A swinging frame runs on a small ball bearing beside a fixed bracket, and it needs an axle. Five a year.

Datum is the bracket's outer face. The bearing has a 6 mm bore and is 3 mm wide; its outer face lies 4.1 mm from the datum. The frame holds the outer ring, so the inner ring must stay with the bracket. The inner ring's face is 7.2 mm across, and the outer ring begins at 7.5 mm. An M3 pan-head screw passes through the axle into a clinch nut in the bracket, whose hole is 4.2 mm wide at the datum.

The axle goes in from outside, after the frame is in place, and must keep the bearing from sliding off. The frame is bent sheet, so its position along the axis varies by a few tenths of a millimetre; tightening the screw must never pinch the bearing. It turns 180 degrees at most, under a radial load of about 12 N when a fingertip is blocked.

The screw needs a solid stop, and the bearing must stay free of its clamp. One headed sleeve does both. It passes through the bearing and lands on the bracket, so the screw clamps brass against aluminium.

- **Length:** 4.1 mm to the bearing's outer face, 0.3 mm of float for the bent frame and a 0.8 mm head make 5.2 mm.
- **Diameter:** 5.98 mm slides into the 6 mm bore.
- **Head:** 7 mm across, so it can touch only the inner ring.
- **Bore:** 3.1 mm, close round the M3 screw, since the screw also centres the axle.

The tip has a 0.3 mm chamfer to find the bearing. That leaves a flat end 5.38 mm across, which lands all round the bracket's 4.2 mm hole. I make it of brass C360, which cuts cleanly; it is turned, drilled and parted from bar in one chucking, so bore and outside run true to each other.

The part in FreeCAD (millimetres):

```python
"""Pivot spacer. The pivot's axle: it passes through the bearing and stops on the cradle; its head shuts the bearing in.

The cradle is the fixed bracket, the yoke the swinging frame. Origin on the head's outer face, z toward the bracket, whose outer face lies at z = 5.2.
"""

import FreeCAD as App
import Part
from FreeCAD import Vector

LEAD_IN = 0.3                                   # chamfer of the tip
YOKE_GAP = 52
DISC_TOP = 45.5
CRADLE_BACK = 3
BEARING_BORE = 6
FLANGE_T = 0.6
BASE_X = DISC_TOP - YOKE_GAP / 2                # from the yoke's middle to the bottom of the servo that the cradle holds
BEARING_OUT = YOKE_GAP / 2 - BASE_X - CRADLE_BACK + FLANGE_T  # its outer face, from the cradle's back
SPACER_D, SPACER_BORE, SPACER_HEAD_D, SPACER_HEAD_T = BEARING_BORE - 0.02, 3.1, 7, 0.8
SPACER_FLOAT = 0.3                              # takes up the scatter of the yoke's two bends
SPACER_L = BEARING_OUT + SPACER_FLOAT + SPACER_HEAD_T

head = Part.makeCylinder(SPACER_HEAD_D / 2, SPACER_HEAD_T)
axle = Part.makeCylinder(SPACER_D / 2, SPACER_L)
axle = axle.makeChamfer(LEAD_IN, [e for e in axle.Edges if e.CenterOfMass.z > SPACER_L - 0.001])
bore = Part.makeCylinder(SPACER_BORE / 2, SPACER_L + 2, Vector(0, 0, -1))
spacer = head.fuse(axle).cut(bore).removeSplitter()

result = spacer
Part.show(result)
```
